Clay builds up on the rear road roller of a rubber-tracked carrier until the track rides up. Design a scraper that wipes the roller's rims.

Take the roller's axle as datum. The roller is 114 in diameter and 96 wide, centred between two upright frame plates 104 apart. Each plate has two 9 mm holes on a level line, 42 apart; their midpoint is 94 ahead of the axle and 9 below it. The track's guide lugs pass 39 below the axle. A sloping web between the plates comes down to a point 65 ahead and 26 above.

Keep 2 to 5 mm from the rims, over the full roller width. Expect about 100 N of drag from sticky clay, spread along the edge, and now and then a jammed stone. The part must be cheap to replace, and suit the left and right tracks. We need 300 a year, two per machine.

Holding it by one plate is enough, so this is a bracket with a cantilevered blade: 3 mm S235, laser cut, bent once and drilled with two 9 mm holes.

The foot lies on the plate. The blade stands out from it as a level shelf, 4 to 7 mm above the axle, where the rim is nearly upright and the blade's edge faces it squarely. It reaches 100 mm from the plate, level with the far rim.

The blade is 68 mm wide, 34 each side of the bolts. That puts its edge 94 − 57 − 34 = 3 mm from the rims. With both edges alike, the piece can be turned round for the other track.

The clay's 100 N acts about 50 mm out. Through the bolt holes the section modulus is (68 − 18) × 3² / 6 = 75 mm³, which gives 67 MPa. A jammed stone can bend the blade. I accept that, as it's a cheap piece on two bolts.

The part in CadQuery (millimetres):

```python
"""Scraper."""

import cadquery as cq

ROLLER_Y = (60, 398, 653, 815)
ROLLER_R = 57
ROLLER_W = 96
GAP = 104
SCRAPER, SCRAPER_BOLTS = (154, 76), 42  # middle and pitch of the two bolts low on each inner plate
SCRAPER_GAP = 3  # they hold a blade so far ahead of the rear roller's rims
SKIN_T = 3
CLEAR_M8 = 9


def make_scraper():  # drawn about the middle of its bolts, with z across the track
    half = SCRAPER[0] - ROLLER_Y[0] - ROLLER_R - SCRAPER_GAP
    height = (GAP + ROLLER_W) / 2
    t = SKIN_T
    bolts = cq.Workplane("XY").rarray(SCRAPER_BOLTS, 1, 2, 1).circle(CLEAR_M8 / 2).extrude(t)
    return (
        cq.Workplane("YZ")
        .moveTo(-12, 0)
        .lineTo(16 - 2 * t, 0)
        .tangentArcPoint((16, 2 * t), relative=False)
        .lineTo(16, height)
        .lineTo(16 - t, height)
        .lineTo(16 - t, 2 * t)
        .tangentArcPoint((16 - 2 * t, t), relative=False)
        .lineTo(-12, t)
        .close()
        .extrude(half, both=True)
        .cut(bolts)
    )


result = make_scraper()
```
